The front corners of a mower deck scrape along kerbs, walls and tree trunks at walking pace. Each corner needs a guard, so that the thin pressed shell isn't hit. Sizes in mm: from the centre plane, ahead of the front axle, above the ground.
- The shell has a flat lip, 3 thick, with its top 41 high at the middle cutting height. Setting the height swings the shell, and the guard with it, up to 25 up or down and 4.3 ahead; the casters stay where they are. Its edge runs 659 out along the side up to 551 ahead, then rounds the corner with a radius of 267.
- The guard ends on the lip again near 265 out and 882 ahead.
- A caster wheel swings through a circle of 135 radius, centred 420 out and 1,035 ahead.
- The deck may be no wider than 670 to each side.
- Left and right corners are mirror images; 2,000 guards a year.

A bent round bar of 16 mm S235 does the job. It slides along a trunk without catching, has no thin wall to wear through, and welds to the lip.

It starts on the lip at 500 ahead, runs straight along the side with its outer face at 660, turns in front of the shell's rounded corner and ends on the lip again, 262 from the centre plane. An obstacle so meets the bar before the shell. Past the caster its front face lies about 884 ahead, 16 mm short of the wheel's circle. At the highest and lowest cut the shell stands 4.3 mm further ahead, which leaves 11 mm.

The two bends have radii of 80 and 60 mm, five and nearly four times the bar's diameter, which is easy for plain bending. All of the bar lies in one plane, so the same piece turned over fits the other corner. What a hard impact does to it is still to be tested.

The part in FreeCAD (millimetres):

```python
"""Bumper of the right corner. z = 0 is the bar's axis, 49 above the ground at the middle cutting height."""

import math
import FreeCAD as App
import Part
from FreeCAD import Vector


def track(points):
    """Lines through corners (a Vector and a radius each), with an arc at every corner that has a radius."""
    edges = []
    start = points[0][0]
    for k in range(1, len(points) - 1):
        p, r = points[k]
        back = (points[k - 1][0] - p).normalize()
        on = (points[k + 1][0] - p).normalize()
        half = back.getAngle(on) / 2
        a = p + back * (r / math.tan(half))
        b = p + on * (r / math.tan(half))
        middle = p + (back + on).normalize() * (r / math.sin(half) - r)
        edges.append(Part.LineSegment(start, a).toShape())
        edges.append(Part.Arc(a, middle, b).toShape())
        start = b
    edges.append(Part.LineSegment(start, points[-1][0]).toShape())
    return Part.Wire(edges)


def bent(d, corners):
    """Feature: a round section swept along corners (x, y, z, bend radius)."""
    points = [(Vector(*p[:3]), p[3] if len(p) > 3 else 0) for p in corners]
    heading = points[1][0] - points[0][0]
    section = Part.Wire([Part.makeCircle(d / 2, points[0][0], heading)])
    return track(points).makePipeShell([section], True, False)


BUMPER_D = 16
BUMPER_PATH = [(652, 500, 0), (652, 735, 0, 80), (545, 872, 0, 60), (262, 882, 0)]

result = bent(BUMPER_D, BUMPER_PATH)
Part.show(result)
```
